- Carries the blade hub at its lower end and a belt pulley at its upper end; turns at 2,250 rpm.
- Datum: lower face of the blade hub, measured upward.
- Blade hub: 0 to 40 mm. Bearings 6205 (25 × 52 × 15): 40 to 55 and 87 to 102. Pulley: 102 to 147.
- Hub and pulley bores: 25.02 mm, with keyways 8 mm wide for keys 8 × 7 × 32.
- At each end a 36 mm washer under an M10 bolt must clamp hub or pulley towards the bearings.
- Torque: 51 N·m peak. Belt pull: 1.2 kN at 129.5 mm.
- The blades throw the load about when they hit a stone.
- 300 a year, in dust and wet clippings.

Torque, belt pull and two bearing seats call for a turned shaft with ground journals. C45 is strong enough and takes keys well.

A collar 30 mm across and 32 mm long sits between the bearings. Its two faces locate the inner rings, and everything else is clamped against them from the ends. Both journals are 25.01 mm, ground in one holding so that the bearings run true to each other. They meet the collar in a radius of 0.6 mm, which clears the bearings' own 1 mm corners. A square corner is one that a grinding wheel can't produce and where blows from stones could start a crack.

The shaft is 146 mm long. It ends 0.5 mm inside hub and pulley, so the washers clamp those and not the shaft. Each end has an M10 thread 18 mm deep.

At the upper bearing's middle the belts bend it with 1.2 kN × 35 mm = 42 N·m: 27 MPa on 25 mm. Peak torque adds 17 MPa of shear.

The key seats are 4 mm deep, and centred at 20 and 126 mm from the datum.

The model, in build123d:

```python
"""Spindle. Its lower end is z = 0, which lies 0.5 mm above the brief's datum."""

from build123d import *

END_THREAD = 18
SHAFT_D, KEY = 25, (8, 7, 32)
HUB_PILOT = (40, 8)
HUB_FLANGE = (84, 10)
HUB_BOSS = (44, 20)
HUB_NOSE = (36, 2)
HUB_L = HUB_PILOT[1] + HUB_FLANGE[1] + HUB_BOSS[1] + HUB_NOSE[1]
CUT_Z = 88
BLADE_T = 5
HOLDER = (480, 60, 10)
BLADE_SET = 8
SPINDLE_BEARING, BEARING_SPAN, SPINDLE_COLLAR_D = (25, 52, 15), 32, 30  # 6205-2RS
JOURNAL_D = SPINDLE_BEARING[0] + 0.01
SPINDLE_COLLAR_R = 0.6  # where the journals meet the collar; clears the bearings' 1 mm corners
HOLDER_Z = CUT_Z + BLADE_SET + BLADE_T
HUB_Z = HOLDER_Z + HOLDER[2] - HUB_PILOT[1]
GROOVE_EDGE = 10
CUTTER_BELT_Z = (225, 240)
PULLEY_TOP = CUTTER_BELT_Z[1] + GROOVE_EDGE
SPINDLE_L = PULLEY_TOP - HUB_Z - 1
SPINDLE_KEY_Z = (HUB_Z + HUB_L / 2, PULLEY_TOP - 21)
PITCH = {3: 0.5, 4: 0.7, 5: 0.8, 6: 1, 8: 1.25, 10: 1.5, 12: 1.75}


def outline(points, r=0):
    """A polygon with its corners rounded to r."""
    with BuildSketch() as sketch:
        with BuildLine():
            Polyline(*points, close=True)
        make_face()
        if r:
            fillet(sketch.vertices(), r)
    return sketch.sketch


def half_section(points):
    """Radii and heights, upright for a revolve about z."""
    return Plane.XZ * outline(points)


def stepped(bore, *steps, edge=0.5):
    """The half section of a round piece: its bore, then diameter and length step by step, with chamfered ends."""
    points, z = [], 0
    for d, length in steps:
        points += [(d / 2, z), (d / 2, z + length)]
        z += length
    first, last, b = points[0][0], points[-1][0], bore / 2
    outer = [(first - edge, 0), (first, edge), *points[1:-1], (last, z - edge), (last - edge, z)]
    return half_section(outer + ([(b + edge, z), (b, z - edge), (b, edge), (b + edge, 0)] if bore else [(0, z), (0, 0)]))


def keyway_top(shaft_d, key):
    """How far from the axis a hub's keyway reaches: DIN 6885, and ASME B17.1 for the inch key."""
    return shaft_d / 2 + {8: 3.3, 6: 2.8, 6.35: 2.9}[key[0]]


def key_floor(shaft_d, key):
    return keyway_top(shaft_d, key) - key[1] - 0.3


def key_seat(shaft_d, key, z):
    with BuildSketch(Plane.YZ.offset(key_floor(shaft_d, key))) as sketch:
        with Locations((0, z)):
            SlotOverall(key[2], key[0], rotation=90)
    return sketch.sketch


def blind_hole(d, z, way):
    """The half section of a tapped hole in a shaft's end, with the tap drill running on."""
    core, deep = (d - PITCH[d]) / 2, END_THREAD + 4 * PITCH[d]
    return half_section([(r, z + way * h) for r, h in ((0, 0), (d / 2, 0), (d / 2, END_THREAD), (core, END_THREAD), (core, deep), (0, deep + 0.6 * core))])


SPINDLE_STUB = HUB_L - 0.5 + SPINDLE_BEARING[2]

with BuildPart() as spindle:
    revolve(stepped(0, (JOURNAL_D, SPINDLE_STUB), (SPINDLE_COLLAR_D, BEARING_SPAN), (JOURNAL_D, SPINDLE_L - SPINDLE_STUB - BEARING_SPAN), edge=1))
    roots = spindle.edges().filter_by(GeomType.CIRCLE).filter_by(lambda e: abs(e.radius - JOURNAL_D / 2) < 0.1)
    fillet(roots.filter_by_position(Axis.Z, 2, SPINDLE_L - 2), SPINDLE_COLLAR_R)
    for z in SPINDLE_KEY_Z:
        extrude(key_seat(SHAFT_D, KEY, z - HUB_Z - 0.5), KEY[1], mode=Mode.SUBTRACT)
    for z, way in ((0, 1), (SPINDLE_L, -1)):
        revolve(blind_hole(10, z, way), mode=Mode.SUBTRACT)

result = spindle.part
```
